The front half of a drone's drawer holds a cased battery of 1.5 kg, 145 × 72 × 66 mm with 8 mm corners, which the crew lifts out upward, toward +Z, without tools. With X forward along the axis, the drawer docks against a wall at X −224, on a floating 28 × 13 mm plug at Y −21 and a small signal plug at Y −10, Z −42, whose socket the tray carries on two screws 22 mm apart; a cargo tray is screwed on behind at X −376, at Y ±43. It slides along 9 mm wide pointed ribs that stand in to radius 50 on the diagonals of a 110 mm bore, past a short 4 mm rib 110° round from +Z toward −Y at the entrance, a radio that hangs in to Z 38, its heat spreader, 52 mm wide at Z 46 and reaching back to X −320, and a camera in to Y 40. A landing throws the battery back with 150 N, and in forward flight +Y faces the ground; 50 trays a year.

The battery's 150 N goes straight into a 3 mm rear wall, backed by the cargo tray, so the sides only have to locate the pack and, on the +Y side, carry its 15 N in forward flight. They are 2 mm thick and end at Z 23, which leaves the battery free to lift out. Taken as a cantilever 56 mm high, with 74 mm of length left beside its windows, the +Y side sees 15 × 28 / 49 = 9 MPa, where PA12 bears some 45. Two hook-and-loop straps, 20 mm wide, hold it down, in gaps between the runners.

PA12 powder printing forms box, runners and docking face in one piece without a mould.

The runners lie at radius 49.7, 0.3 mm off the two lower ribs. At the front, forks 10 mm long straddle the two lower ribs, and wider notches clear the upper ones. The forks' mouths flare by 3.5 mm a side and catch the ribs' pointed ends, so the drawer needn't be aimed exactly. A fifth, narrow notch fits the short rib, which stops a drawer that is upside down or has its open top toward +Y. With its top toward −Y the notch alone wouldn't stop it: the short rib then passes through the front wall's gap above Z 45, and the wall would run into the radio's heat spreader, 96 mm short of home. So the rear wall has a lug 3 mm thick and 8 mm wide, out to radius 54 at 20° round from +Z toward −Y, which meets the short rib some 260 mm short of home. With the drawer the right way round, the lug clears the 110 mm bore by 0.8 mm.

The front wall is cut away where it must pass the radio and the camera. The plug's window has 1 mm of play all round.

The part in FreeCAD (millimetres):

```python
"""Battery tray."""

import FreeCAD as App
import Part
from FreeCAD import Vector

SKIN_R = 60
PLAY = 0.2
BOSS_R = 47
DIAGONALS = (45, 135, 225, 315)
BELLY = 270
RIB_W = 9
RIB_R = 50
KEY_RIB_W = 4
KEY_RIB_TURN = 110
KEY_LUG_W, KEY_LUG_R = 8, 54  # lug on the rear wall, for the short rib
PILOT_D = 2.3
PILOT_BOSS, PILOT_DEPTH, LEAD = 7, 8, 0.8  # bosses for tapping screws, chamfer at the forks' rear edge
DECK_X = (-109, -224)
REAR_WALL_T = 8
RADIO_X = -260
RADIO_SIZE = (36, 16, 8)
SPREADER_SIZE = (90, 52, 1)
PLUG_Z = 21
PLUG_BODY = (28, 13)
PLUG_FLOAT = 1
SIGNAL_AT = (-10, -42)
SIGNAL_HOLES = 22
SIGNAL_BODY = (14, 7)
SIGNAL_SUNK = 5
BATTERY_SIZE = (145, 72, 66)
BATTERY_CORNER = 8
TRAY_X, TRAY_WALL, TRAY_END, TRAY_R, RUNNER_R = (DECK_X[1], -376, -662), 2, 3, 54.6, RIB_R - 0.3
FORK_L, FORK_FLARE, ARM_GAP = 10, 3.5, 30  # the flared front wall finds the ribs from 4 degrees off; the short rib's notch sets the limit
STRAP_X = (-285, -345)
STRAP_W = 20
TRAY_WINDOW_Z, TRAY_WINDOW = -2, (36, 32, 5)
CARGO_SCREWS = [(43, 0), (-43, 0)]


def pos(x, y, z):
    return App.Placement(Vector(x, y, z), App.Rotation())


def rot(turn):
    """A turn about X."""
    return App.Placement(Vector(0, 0, 0), App.Rotation(Vector(1, 0, 0), turn))


def radial(x, r, turn):
    """At station x and radius r, with z pointing outward."""
    return rot(turn) * pos(x, 0, r)


def fore(x, y=0, z=0):
    """With z pointing toward the nose."""
    return App.Placement(Vector(x, y, z), App.Rotation(Vector(1, 1, 1), 120))


def aft(x, y=0, z=0):
    """With z pointing toward the tail."""
    return fore(x, y, z) * rot(180)


def pair(span):
    return (-span / 2, span / 2)


def ears(place, span):
    return [place * pos(u, 0, 0) for u in pair(span)]


FLIP = rot(180)
DECK = rot(90)
WALL_X = DECK_X[1] + REAR_WALL_T
SPREADER = radial(RADIO_X, BOSS_R, 0) * FLIP
RADIO = SPREADER * pos(0, 0, SPREADER_SIZE[2])
PLUG = DECK * fore(WALL_X, 0, PLUG_Z)
SIGNAL_SOCKET = fore(TRAY_X[0] - SIGNAL_SUNK, *SIGNAL_AT)
SOCKET_SCREWS = ears(SIGNAL_SOCKET, SIGNAL_HOLES)
TRAY_SCREWS = [aft(TRAY_X[1], y, z) for y, z in CARGO_SCREWS]


def lathed(profile):
    """Revolves (station, radius) about X."""
    points = [Vector(x, r, 0) for x, r in profile]
    face = Part.Face(Part.makePolygon(points + points[:1]))
    return face.revolve(Vector(0, 0, 0), Vector(1, 0, 0), 360)


def slab(x, y, z, at=App.Placement()):
    """A box between pairs of coordinates, at the place."""
    box = Part.makeBox(abs(x[1] - x[0]), abs(y[1] - y[0]), abs(z[1] - z[0]), Vector(min(x), min(y), min(z)))
    box.Placement = at
    return box


def post(at, d, z):
    """A cylinder along the z of the place, between two heights."""
    cylinder = Part.makeCylinder(d / 2, abs(z[1] - z[0]), Vector(0, 0, min(z)))
    cylinder.Placement = at
    return cylinder


def rounded(at, width, height, corner, z):
    """A rectangle with round corners, extruded along the z of the place."""
    box = Part.makeBox(width, height, abs(z[1] - z[0]), Vector(-width / 2, -height / 2, min(z)))
    corners = [e for e in box.Edges if abs(e.Vertexes[0].Z - e.Vertexes[1].Z) > 0.001]
    block = box.makeFillet(corner, corners)
    block.Placement = at
    return block


def upright(outline, z, turn):
    """An outline (x, y), extruded outward between two radii at that turn."""
    points = [Vector(x, y, z[0]) for x, y in outline]
    block = Part.Face(Part.makePolygon(points + points[:1])).extrude(Vector(0, 0, z[1] - z[0]))
    block.Placement = rot(turn)
    return block


def panel_seat(place, body, z, play=0.5):
    """Window for a panel plug."""
    return rounded(place, body[0] + 2 * play, body[1] + 2 * play, 2, z)


def signal_seat(part, place):
    """Boss in a wall, in which the flange of the signal plug or socket is sunk."""
    part = part.fuse(rounded(place, SIGNAL_HOLES + 11, SIGNAL_BODY[1] + 7, 5, (-PILOT_DEPTH, SIGNAL_SUNK))).removeSplitter()
    part = part.cut(rounded(place, SIGNAL_HOLES + 7.6, SIGNAL_BODY[1] + 2.6, 3, (0, SIGNAL_SUNK)))
    return part.cut(panel_seat(place, SIGNAL_BODY, (-PILOT_DEPTH - 2, 0)))


front, rear, _ = TRAY_X
_, width, height = BATTERY_SIZE
fork, lip = front - FORK_L, height / 2 - BATTERY_CORNER - 2

tray = rounded(fore(0), width + 0.6 + 2 * TRAY_WALL, height + 2 * TRAY_WALL, BATTERY_CORNER + TRAY_WALL, (rear, front))
ends = [front, *[x - s for x in STRAP_X for s in pair(STRAP_W + 2)], rear]
lower_ribs = [rot(t) for t in DIAGONALS[1:3]]
runners = []
for runner in zip(ends[::2], ends[1::2]):  # they bear on the lower ribs, and have gaps for the straps
    runners += [slab(runner, pair(RIB_W), (RUNNER_R - 5, RUNNER_R), at) for at in lower_ribs]
tray = tray.fuse(runners).removeSplitter()
tray = tray.cut(rounded(fore(0), width + 0.6, height, BATTERY_CORNER - 0.3, (rear, front)))
tray = tray.cut(slab((front, rear), pair(2 * SKIN_R), (lip, SKIN_R)))
for x in STRAP_X:
    tray = tray.cut(rounded(pos(x, 0, TRAY_WINDOW_Z) * rot(90), *TRAY_WINDOW, pair(2 * SKIN_R)))

# the rear wall stays inside the ribs, and has a chamfer toward the nose
rear_wall = lathed([(rear, 0), (rear, RUNNER_R), (rear + 1, RUNNER_R), (rear + TRAY_END, RUNNER_R - 2), (rear + TRAY_END, 0)])
# the runners fill these notches
rear_wall = rear_wall.cut([slab((rear, rear + TRAY_END), pair(RIB_W), (RUNNER_R - 3, SKIN_R), at) for at in lower_ribs])
tray = tray.fuse(rear_wall).removeSplitter()
# only its lug reaches further out, and meets the short rib if the open top is toward -Y
tray = tray.fuse(slab((rear, rear + TRAY_END), pair(KEY_LUG_W), (RUNNER_R - 3, KEY_LUG_R), rot(KEY_RIB_TURN - 90))).removeSplitter()
tray = tray.fuse([post(at, PILOT_BOSS + 1, (-PILOT_DEPTH, 0)) for at in TRAY_SCREWS]).removeSplitter()
tray = tray.cut([post(at, PILOT_D, (-PILOT_DEPTH, 0)) for at in TRAY_SCREWS])

# front wall, with forks for the ribs and gaps for the camera, the radio and its heat spreader
front_wall = lathed([
    (front, 0), (front, TRAY_R - 2), (front - 2, TRAY_R), (fork + LEAD, TRAY_R), (fork, TRAY_R - LEAD),
    (fork, TRAY_R - 3), (front - TRAY_END, TRAY_R - 3), (front - TRAY_END, 0),
])
tray = tray.fuse(front_wall).removeSplitter()
for turn, half in (*[(t, RIB_W / 2 + 1.5 * PLAY) for t in DIAGONALS], (KEY_RIB_TURN, KEY_RIB_W / 2 + 3 * PLAY)):
    side = [(front + 1, half + FORK_FLARE), (front, half + FORK_FLARE), (fork + 4, half), (fork - 1, half)]
    tray = tray.cut(upright(side + [(x, -y) for x, y in reversed(side)], (RUNNER_R, SKIN_R), turn))
tray = tray.cut(slab((front, fork), pair(ARM_GAP), (width / 2 + 0.3 + TRAY_WALL, SKIN_R), rot(BELLY)))
tray = tray.cut(slab((front, fork), pair(ARM_GAP), (RADIO.Base.z - RADIO_SIZE[2] - 1, SKIN_R)))
tray = tray.cut(slab((front, fork), pair(2 * SKIN_R), (RADIO.Base.z - 1, SKIN_R)))
tray = tray.cut(slab((front - TRAY_END, fork), pair(2 * SKIN_R), (lip, SKIN_R)))  # the battery lifts out here
tray = tray.cut(panel_seat(PLUG, PLUG_BODY, (-REAR_WALL_T - TRAY_END, 0), PLUG_FLOAT))
tray = signal_seat(tray, SIGNAL_SOCKET)
tray = tray.cut([post(at, PILOT_D, (-PILOT_DEPTH, 0)) for at in SOCKET_SCREWS])

result = tray.removeSplitter()
Part.show(result)
```
